- Closes one end of a clamped row of eight battery cells and fixes the row to the case.
- Datum: middle of the plate's inner face, level with the cans' underside; x outward, y across, z up.
- Two steel bands, 0.6 x 40 mm, run round the plate at z = 14 to 54 and 76 to 116, with their legs at y = ±88. Swollen cells push with an estimated 12 kN.
- It stands on a steel bearer at z = -0.5. Two M6 bolts go down into the bearer at x = 7, y = ±33. One 6 mm guide pin rises 14 mm from it at x = 7, y = 10.
- An insulating sheet under the cells reaches 3 mm past the datum face and must not be pinched.
- On top, at z = 134.2 and x = 7: one M5 screw at y = 0 and two M4 screws, at y = 44.5 and 78.5 at one end of the row, at y = -44.5 and -78.5 at the other. The same plate serves both ends.
- The case wall is at x = 20.1.
- 12,000 a year.

This is a beam, pushed by the cells and held at both edges by the bands. An upright 6063-T6 extrusion suits it: bolt ports, pin ports and hollows all run the full height, so nobody drills 135 mm deep. Each piece is sawn off, then tapped on top and milled at the foot.

The plate is 14 mm thick, which leaves 6.1 mm to the case wall for band and play. Six hollows save weight behind 3 mm walls. Through a hollow the section modulus is about 3,450 mm³, so an even push gives 12,000 x 176 / 8 / 3,450 = 77 MPa in bending. Shear across the hollows raises the peak to about 90 MPa, roughly half of the alloy's yield.

The outer corners have a 10 mm radius, because a sharp edge would kink the thin bands. Ports of 7.5 mm pass the M6 bolts, and one of two 7 mm ports takes the pin with 1 mm of play. The hollows lie clear of the five threads, which sit in solid metal. A rebate 4 mm deep and 5 mm high clears the insulating sheet.

The model, in build123d:

```python
"""End plate. Upright extrusion; its flat face at -x presses the cells, the bands run round its outer corners.

x = 0 is the middle of its thickness, 7 mm outward of the brief's datum; y and z are the brief's.
"""

import math
from build123d import *

PITCH = {3: 0.5, 4: 0.7, 5: 0.8, 6: 1, 8: 1.25}
PILOT_Y = 10
CELL_W = 173.9
CELL_H = 132.7
POLE_H = 3
POLE_Y = 61.5
CAN_H = CELL_H - POLE_H
LINER_T = 0.5
BAND_PLAY = 0.5  # at each side, for the cells' width and stagger and the liners' glue
STACK_W = CELL_W + 2 * (LINER_T + BAND_PLAY)
PLATE_T, PLATE_WALL, PLATE_R = 14, 3, 10
PLATE_VOIDS, PLATE_VOID_R, PLATE_EDGE_R = ((16.5, 26.5), (50, 60), (63, 73)), 1.5, 0.5
PLATE_RISE, PLATE_REBATE = 4.5, (4, 5)  # its top over the cans; depth and height of the room for the floor liner's margin
PLATE_H = CAN_H + PLATE_RISE
PLATE_BOLT_Y, PLATE_PORT, PILOT_PORT, PLATE_TAP = 33, 7.5, 7, 14
POST_SCREWS = 34
PLATE_THREADS = [(5, 0)] + [(4, s * POLE_Y + v * POST_SCREWS / 2) for s in (-1, 1) for v in (-1, 1)]  # size and place
BASE = (Align.CENTER, Align.CENTER, Align.MIN)


def tapped_hole(d, depth):
    """The room of a blind thread, with its tap drill's point, from z = 0 down."""
    core, drilled = round(d - PITCH[d], 1) / 2, depth + 3 * PITCH[d]
    point = core / math.tan(math.radians(59))
    with BuildPart() as hole:
        with BuildSketch(Plane.XZ):
            Polygon((0, 0), (0, -drilled - point), (core, -drilled), (core, -depth), (d / 2, -depth), (d / 2, 0), align=None)
        revolve(axis=Axis.Z)
    return hole.part


with BuildPart() as plate:
    with BuildSketch(Plane.XY.offset(-LINER_T)) as section:
        Rectangle(PLATE_T, STACK_W)
        fillet(section.vertices().group_by(Axis.X)[-1], PLATE_R)
        fillet(section.vertices().group_by(Axis.X)[0], PLATE_EDGE_R)
        for start, end in PLATE_VOIDS:
            with GridLocations(0, start + end, 1, 2):
                RectangleRounded(PLATE_T - 2 * PLATE_WALL, end - start, PLATE_VOID_R, mode=Mode.SUBTRACT)
        for y, port in ((PLATE_BOLT_Y, PLATE_PORT), (PILOT_Y, PILOT_PORT)):
            with GridLocations(0, 2 * y, 1, 2):
                Circle(port / 2, mode=Mode.SUBTRACT)
    extrude(amount=PLATE_H + LINER_T)
    with Locations((-PLATE_T / 2, 0, -LINER_T)):
        Box(2 * PLATE_REBATE[0], STACK_W, PLATE_REBATE[1], align=BASE, mode=Mode.SUBTRACT)
    for d, y in PLATE_THREADS:
        with Locations((0, y, PLATE_H)):
            add(tapped_hole(d, PLATE_TAP), mode=Mode.SUBTRACT)

result = plate.part
```
